This part closes a robot mower's electronics tub, beside a lithium battery, and carries its stereo camera and stop console. IP45; 20,000 a year. Datum: drive axle, centreline, floor; x/y in mm, nose at −y.

- Tub: ±128, y −385 to 110, corners R30. Its tongue tops out at z 154.3, under a 4 mm sponge cord.
- Bosses at z 157 for 4.2 screws: ±30/−396; ±139/−340, −255, −165, −70, 55; ±25/121.
- Contents reach z 172.5 ahead of y −250, 187 behind it, but 208.6 at y −165 to −110. None stand under the stop stems.
- Camera feet: ±50/−333, z 196, 3.5 screws.
- Foam in the shell seals round ±74, y −374 to −292, at z 190.5.
- Console seat: z 213.5; 2.9 screws at 0/−181, ±35.5/−158, ±34/−83.
- 6 mm stop stems, ±22/−99, guided at z 181; 150 N thump.
- Ribbon: 0/−82. Antenna, 48 square: underside, 0/40.
- Grommets for 1.5 panels, 16 mm: 0/−305, ±100/−282. Vents, 12 mm: −70/60, 0/−345.

A large, closed cover beside a lithium pack suits injection moulding in flame-retardant ABS, with 2.5 mm walls.

The top is stepped to follow what lies below. The front deck is at 176 and the rear at 213.5, which leaves 1 mm over the leads and 2.4 mm over the tall contents. The rim forms a groove 5 mm wide with its floor at 157. Over the tongue that leaves 2.7 mm for the 4 mm cord, a squeeze of a third. The rim screws stand in lugs outside the groove, so their holes can't leak inward. Pairs of small nibs pinch the cord, which would otherwise drop out as the cover is lowered.

A thump on the stop button lands in the middle of a 243 mm span, so two ribs cross there, 23.5 mm deep below the panel. Two funnels reach down to 181 and end in 6.4 mm guides for the stems. A low wall round the camera meets the foam at 190.5. The panel is thinned to 1.5 mm at the grommets.

The model, in CadQuery:

```python
"""Inner cover."""

import math
import cadquery as cq

SKIN = 2.5  # the cover's wall
DRAFT = math.tan(math.radians(1.5))
RIB_DRAFT = math.tan(math.radians(0.6))
PILOT = {2.9: 2.3, 3.5: 2.8, 4.2: 3.3}  # holes for thread-forming screws
CAMERA_OPENING = ((74, -374, 8), (74, -292, 8))
DAM_Z = 190.5
STOP_STEMS = [(22, -99), (-22, -99)]
STOP_STEM_D = 6
LOW_GUIDE_Z = 181
CONSOLE_SCREWS = [(0, -181), (35.5, -158), (-35.5, -158), (34, -83), (-34, -83)]
TUB = ((128, -385, 30), (128, 110, 30))
SEAM_Z = 157
COVER_SCREWS = [(side * x, y) for x, y in ((30, -396), (139, -340), (139, -255), (139, -165), (139, -70), (139, 55), (25, 121)) for side in (1, -1)]
COVER_DECK = 176
COVER_STEP = -250
COVER_TOP = 213.5
COVER_GROMMETS = [(0, -305), (100, -282), (-100, -282)]
COVER_HOLE = 16
CORD_NIBS = 24
RIBBON_SLOT = (0, -82)
VENTS, VENT_HOLE = [(-70, 60, COVER_TOP), (0, -345, COVER_DECK)], 12  # the tub breathes through the first, and the camera bay into the tub through the second
CAMERA_BASE = 196
CAMERA_FEET = [(50, -333), (-50, -333)]


def both(half):
    """A whole outline from its half at +x, listed from the front to the rear."""
    return (*half, *((-x, y, r) for x, y, r in reversed(half)))


def rect(x0, x1, y0, y1, r=0):
    return ((x0, y0, r), (x1, y0, r), (x1, y1, r), (x0, y1, r))


def outline(corners, z=0, inset=0):
    """The wire through corners (x, y, radius), anticlockwise, at height z and moved in by inset."""
    points, turns = [cq.Vector(x, y, z) for x, y, _ in corners], []
    for k, (point, (_, _, r)) in enumerate(zip(points, corners)):
        a, b = (point - points[k - 1]).normalized(), (points[(k + 1) % len(points)] - point).normalized()
        left, bend = cq.Vector(-a.y - b.y, a.x + b.x, 0), math.atan2(a.cross(b).z, a.dot(b))
        point = point + left * (inset / (1 + a.dot(b)))
        r = r and max(r - math.copysign(1, bend) * inset, 0.3)
        run, rise = r * abs(math.tan(bend / 2)), r * (1 / math.cos(bend / 2) - 1)
        turns.append((point - a * run, point + (b - a).normalized() * rise, point + b * run, r))
    edges = []
    for k, (start, middle, end, r) in enumerate(turns):
        edges += [cq.Edge.makeThreePointArc(start, middle, end)] if r else []
        edges.append(cq.Edge.makeLine(end, turns[(k + 1) % len(turns)][0]))
    return cq.Wire.assembleEdges(edges)


def block(corners, *levels):
    """An outline drawn through levels: heights, or (height, inset) where it has draft."""
    levels = [level if isinstance(level, tuple) else (level, 0) for level in levels]
    return cq.Solid.makeLoft([outline(corners, z, inset) for z, inset in levels], True)


def drafted(corners, root, tip, slope=DRAFT):
    """An outline drawn from root to tip, which narrows on the way."""
    return block(corners, root, (tip, abs(tip - root) * slope))


def turned(*profile):
    """A profile of (r, z) turned about z."""
    return cq.Workplane("XZ").polyline(profile).close().revolve(360, (0, 0), (0, 1)).val()


def pin(d, root, tip, slope=0):
    """A round pin or hole on the z axis, which narrows from root to tip."""
    return turned((0, root), (d / 2, root), (d / 2 - abs(tip - root) * slope, tip), (0, tip))


def boss(d, root, tip):
    """A boss that is d across at its tip."""
    return pin(d + 2 * abs(tip - root) * RIB_DRAFT, root, tip, RIB_DRAFT)


def pilot(screw, mouth, end):
    """The cored hole for a thread-forming screw, with its lead-in."""
    way, r = math.copysign(1, end - mouth), PILOT[screw] / 2
    return turned((0, mouth), (r + 0.4, mouth), (r + 0.05, mouth + 0.5 * way), (r + 0.05 - abs(end - mouth) * 0.009, end), (0, end))


def rib(a, b, root, tip, t=1.8):
    """A rib from a to b in plan, t thick at its root."""
    length, angle = math.dist(a, b), math.degrees(math.atan2(b[1] - a[1], b[0] - a[0]))
    return drafted(rect(0, length, -t / 2, t / 2), root, tip, RIB_DRAFT).moved(cq.Location((*a, 0), (0, 0, 1), angle))


def grommet_seat(d, face, way, wall):
    """A hole of d in a panel thinned to 1.5 from the side that way points to."""
    r, back = d / 2, face + (wall + 0.1) * way
    return turned((0, face - way), (r, face - way), (r, face + 1.5 * way), (r + 3, face + 1.5 * way), (r + 3.5, back), (0, back))


def cover_form(inset=0):
    foot = SEAM_Z - 7 - inset
    dome = block(both(TUB), (foot, 4.1 + inset - 0.3 * inset / SKIN), (SEAM_Z, 4 + inset), (COVER_TOP - inset, 4 + inset + (COVER_TOP - SEAM_Z) * DRAFT))
    return dome.cut(block(rect(-200, 200, -450, COVER_STEP + inset), (COVER_DECK - inset, 2), (COVER_TOP + 1, 0)))


def cord_nibs():
    """In pairs along the groove; they pinch the cord, so that it stays in while the cover is lowered."""
    path = outline(both(TUB), 0, 1.5)
    places = [path.positionAt(t) + path.tangentAt(t).cross(cq.Vector(0, 0, way * 2.5)) for k in range(CORD_NIBS) for t in [(k + 0.5) / CORD_NIBS] for way in (1, -1)]
    return [pin(1.8, SEAM_Z + 0.5, SEAM_Z - 4, 0.05).translate(place) for place in places]


def group(shapes):
    """Several shapes on one workplane, to be joined or cut together."""
    return cq.Workplane("XY").newObject(shapes)


top, r = SEAM_Z + SKIN, STOP_STEM_D / 2 + 0.2
cover = cq.Workplane(obj=block(both(TUB), (SEAM_Z - 7, -3.3), (SEAM_Z, -3.5), (top, -3.4)))
cover = cover.cut(block(both(TUB), (SEAM_Z - 8, -1.15), (SEAM_Z, -1)))  # with the dome's foot, the groove for the cord
cover = cover.union(cover_form())
cover = cover.union(group(cord_nibs()))
cover = cover.union(block(both(CAMERA_OPENING), (COVER_DECK - 1, -4.1), (DAM_Z, -3.9)).cut(block(both(CAMERA_OPENING), (COVER_DECK - 1, -1.9), (DAM_Z, -2.1))))
lugs = [(x, y, 0 if abs(x) > 100 else 90, math.copysign(1, x if abs(x) > 100 else y)) for x, y in COVER_SCREWS]
cover = cover.union(group([
    block(((-9, -6, 0), (6, -6, 5.5), (6, 6, 5.5), (-9, 6, 0)), SEAM_Z, (top - 0.1, 0.05)).moved(cq.Location((x, y, 0), (0, 0, 1), angle + 90 * (1 - way)))
    for x, y, angle, way in lugs
]))
cover = cover.cut(cover_form(SKIN))
cover = cover.union(group([rib((-121, y), (121, y), COVER_TOP - 1, COVER_TOP - 12, 1.6) for y in (-226, -40, 84)]))
cover = cover.union(group([rib((-121.5, y), (121.5, y), COVER_TOP - 1, COVER_TOP - 26, 2) for y in (STOP_STEMS[0][1], -66)]))  # these carry a blow on the stop button
cover = cover.union(group([rib((x, y), (x, -66), COVER_TOP - 1, COVER_TOP - 22, 1.8) for x, y in STOP_STEMS]))

# funnels that end in the lower guides of the stop button's stems
funnel = turned((0, COVER_TOP - 1), (r + 3.7, COVER_TOP - 1), (r + 3.1, LOW_GUIDE_Z + 4), (r + 2, LOW_GUIDE_Z), (0, LOW_GUIDE_Z))
bore = turned((0, COVER_TOP), (r + 1.7, COVER_TOP), (r + 1.1, LOW_GUIDE_Z + 5.5), (r, LOW_GUIDE_Z + 3), (r, LOW_GUIDE_Z), (0, LOW_GUIDE_Z))
cover = cover.union(group([funnel.translate((x, y, 0)) for x, y in STOP_STEMS]))
cover = cover.cut(group([bore.translate((x, y, 0)) for x, y in STOP_STEMS]))

cover = cover.union(group([boss(7.2, COVER_DECK - 1, CAMERA_BASE).translate((x, y, 0)) for x, y in CAMERA_FEET]))
holes = [pilot(3.5, CAMERA_BASE, COVER_DECK).translate((x, y, 0)) for x, y in CAMERA_FEET]
holes += [pin(4.6, SEAM_Z - 1, top + 1).translate((x, y, 0)) for x, y in COVER_SCREWS]
holes += [pin(3.2, COVER_TOP - 3, COVER_TOP + 1).translate((x, y, 0)) for x, y in CONSOLE_SCREWS]
holes += [grommet_seat(COVER_HOLE, COVER_DECK, -1, SKIN).translate((x, y, 0)) for x, y in COVER_GROMMETS]
holes += [block(rect(-10, 10, -4, 4, 2), COVER_TOP - 3, COVER_TOP + 1).translate((*RIBBON_SLOT, 0))]
holes += [pin(VENT_HOLE, z - 3, z + 1).translate((x, y, 0)) for x, y, z in VENTS]
cover = cover.cut(group(holes))

result = cover
```
